This part carries the blow of a breaker's magnetic plunger to two levers below the coil. Its datum is the underside of the yoke, on the coil axis, with the plunger at rest.

- Upper end: held in the plunger's blind hole, 1.56 mm wide and 4 mm deep, whose mouth is 14 mm above the datum.
- On the way down it passes a spring of 2.2 mm inside diameter and a core with a 1.9 mm hole. It is pushed in from below.
- The group is then lowered through a 4.8 mm hole in the yoke.
- Striking face: 3.4 mm below the datum, moving 3 mm down.
- Targets: the trip lever's post, which begins 1.0 mm to one side of the axis, then the contact lever, 1.5 mm thick, on the axis.
- Push: up to 19 N.
- Coil and open contact lever can differ by 540 V.
- Quantity: 3,000,000 yearly.

A plain rod thin enough for the 1.9 mm hole would reach less than 1 mm from the axis and miss the trip lever's post. So the rod ends in a hammer, 4.5 mm across and 1.6 mm thick. It overlaps the post by 1.25 mm, covers the contact lever as well, and still passes the yoke's 4.8 mm hole.

It is moulded in glass-filled, flame-retardant PA6. A metal striker would touch the contact lever while the contacts part, and a steel one would also lead flux across the magnet's gap.

The rod is 1.6 mm, with 0.15 mm a side in the core and 0.04 mm of press in the plunger, over 4 mm. Its section of 2 mm² sees 19/2 = 9.5 MPa from a push on the axis. The post pushes beside the axis: with all 19 N at the middle of the overlap, 1.6 mm out, the rod also bends. Its section modulus is π × 1.6³/32 = 0.40 mm³, so that adds 19 × 1.6/0.40 = 76 MPa. The total of 86 MPa is still below the roughly 100 MPa that this PA6 bears when moist, but with little to spare. The total length of 21.4 mm follows from 4 + 14 + 3.4. Moulded lying in the parting face, the rod has no draft and keeps its fit along its length.

CAD program (build123d, mm):

```python
"""Striker. Its hammer frees the latch in the first half of the stroke, and knocks the contact lever open in the second.

z runs up the coil axis from the mouth of the plunger's hole, 14 mm above the underside of the yoke.
"""

from build123d import *

CORE_TOP = 8.5
STROKE = 3
CUP = 2.5
STRIKER_D = 1.6
STRIKER_GRIP = 4
STRIKER_OUT = 3.4
HAMMER_D = 4.5
HAMMER_H = 1.6


def outline(*points):
    """A polygon; a third number rounds that corner."""
    with BuildSketch() as shape:
        with BuildLine():
            Polyline([tuple(p)[:2] for p in points], close=True)
        make_face()
        for x, y, *radius in points:
            if any(radius):
                fillet(shape.vertices().sort_by_distance((x, y, 0))[0], radius[0])
    return shape.sketch


def turned(*profile):
    """A round piece from its half section."""
    with BuildPart() as piece:
        with BuildSketch(Plane.XZ):
            add(outline(*profile))
        revolve(axis=Axis.Z)
    return piece.part


r, face = STRIKER_D / 2, -STRIKER_OUT - CORE_TOP - STROKE - CUP

result = turned((0, face), (HAMMER_D / 2, face), (HAMMER_D / 2, face + HAMMER_H), (r, face + HAMMER_H, 0.5), (r, STRIKER_GRIP, 0.2), (0, STRIKER_GRIP))
```
